Five equal gear wheels drive the pointers of each meter, so we need 10,000 a year. The first is driven by a 12-tooth pinion at 22.4 mm centres; the other four are driven by 10-tooth pinions at 22.0 mm. Each of those four must turn exactly ten times slower than the one before. The pinions are module 0.4, with a 20 degree pressure angle and a profile shift of +0.3, and are 3.3 mm long.

The wheels stand in steps of 2.8 mm along their spindles. Each is pressed on a 2.02 mm seat against a 2.7 mm shoulder. Neighbouring spindles, 2.7 mm in diameter, pass 22 mm from the wheel's axis. The whole train is turned by a disk with very little torque, runs dry, and should stay light.

Ten to one from a 10-tooth pinion needs 100 teeth. The pinions are shifted outward by 0.3 to lessen undercutting, so the wheel is shifted by -0.3, which keeps the 22.0 and 22.4 mm centres standard. The tip diameter is 40.5 mm and clears the neighbouring spindle by 0.4 mm.

I use brass, which can be both stamped and cut. At 10,000 a year the blanks are stamped; the bore is then reamed to 2.0 mm H7 for the press fit, and the teeth are hobbed, because a punched edge isn't accurate enough for so small a module.

A thickness of 1.5 mm leaves 1.3 mm between wheels in their 2.8 mm steps, and lies well within the pinion's length. Four 10 mm holes take out a quarter of the weight. They leave 3.9 mm of rim under the teeth and more than 4 mm between holes and round the bore, enough to keep the wheel flat and round.

The part in FreeCAD (millimetres):

```python
"""Wheel."""

from math import acos, cos, pi, radians, sin, tan

import FreeCAD as App
import Part
from FreeCAD import Vector

MODULE = 0.4
WHEEL = 100
SHIFT = 0.3
PRESSURE = 20
WHEEL_T = 1.5
ARBOR_D = 2


def tip_radius(teeth, shift):
    return MODULE * (teeth / 2 + 0.9 + shift)


def gear(teeth, shift, backlash=0.04):
    """Involute wheel with a tooth on +x."""
    angle, pitch = radians(PRESSURE), MODULE * teeth / 2
    base, root, tip = pitch * cos(angle), pitch - MODULE * (1.25 - shift), tip_radius(teeth, shift)
    half = (MODULE * (pi / 2 + 2 * shift * tan(angle)) - backlash) / (2 * pitch) + tan(angle) - angle
    flank = [(r, half - tan(acos(base / r)) + acos(base / r)) for r in (root, (root + tip) / 2, tip)]

    def polar(r, a):
        return Vector(r * cos(a), r * sin(a), 0)

    step = 2 * pi / teeth
    edges = []
    for i in range(teeth):
        middle = i * step
        right = [polar(r, middle - a) for r, a in flank]
        left = [polar(r, middle + a) for r, a in flank]
        edges += [
            Part.Arc(right[0], right[1], right[2]).toShape(),
            Part.LineSegment(right[2], left[2]).toShape(),
            Part.Arc(left[2], left[1], left[0]).toShape(),
            Part.Arc(
                left[0], polar(root, middle + step / 2), polar(root, middle + step - flank[0][1])
            ).toShape(),
        ]
    return Part.Face(Part.Wire(edges))


bore = ARBOR_D

holes = [Part.makeCylinder(bore / 2, WHEEL_T + 2, Vector(0, 0, -1))]
for x, y in ((10.5, 0), (0, 10.5), (-10.5, 0), (0, -10.5)):
    holes.append(Part.makeCylinder(5, WHEEL_T + 2, Vector(x, y, -1)))

result = gear(WHEEL, -SHIFT).extrude(Vector(0, 0, WHEEL_T)).cut(holes)
Part.show(result)
```
